An angle sensor reads a small magnet on the rear end of a motor shaft. This part joins the two. Heights count from the shaft's end.

- Shaft: 5 mm in diameter (4.99), free for 4 mm below its end, where the bearing hub's face begins.
- Magnet: a disc, 6 mm in diameter and 2.5 mm thick, magnetised across its diameter. Its outer face must stand at +2.8, centred on the shaft.
- A fixed collar with an 11 mm bore surrounds the part up to +2.3. The part must turn free of it.
- The magnet's field must not be diverted.
- Speed up to 1,000 rpm, 0 to 50 °C.
- One per motor, 3,000 a year.

Steel would draw the field away from the sensor, so the holder is aluminium 6061-T6. It is turned, bored and parted off in one chucking, which keeps both bores on one axis.

It is a sleeve, 9 mm in diameter and 5.5 mm long. That leaves 1 mm to the collar all round and 1.45 mm of wall beside the magnet. The magnet sits in a 6.1 mm seat, 2 mm deep, and stands 0.5 mm proud, so the sleeve does not come between it and the sensor.

The 5.02 mm bore takes 3.2 mm of the shaft, and 0.8 mm remains to the bearing hub. Both joints are glued: the torque is only that of the magnet's and the holder's own inertia, and a set screw would push the sleeve off centre.

CAD program (FreeCAD, mm):

```python
"""Magnet holder. z = 0 is its outer face, on the magnet's side, 2.3 above the shaft's end."""

import FreeCAD as App
import Part
from FreeCAD import Vector

REAR_SHAFT_D = 5
SENSOR_MAGNET_D = 6
MAGNET_HOLDER_D, MAGNET_HOLDER_L, MAGNET_HOLDER_SEAT = 9, 5.5, 2


def hole(d, depth):
    return Part.makeCylinder(d / 2, depth, Vector(0, 0, -depth))


holder = Part.makeCylinder(MAGNET_HOLDER_D / 2, MAGNET_HOLDER_L, Vector(0, 0, -MAGNET_HOLDER_L))
holder = holder.cut(hole(REAR_SHAFT_D + 0.02, MAGNET_HOLDER_L))
holder = holder.cut(hole(SENSOR_MAGNET_D + 0.1, MAGNET_HOLDER_SEAT))

result = holder
Part.show(result)
```
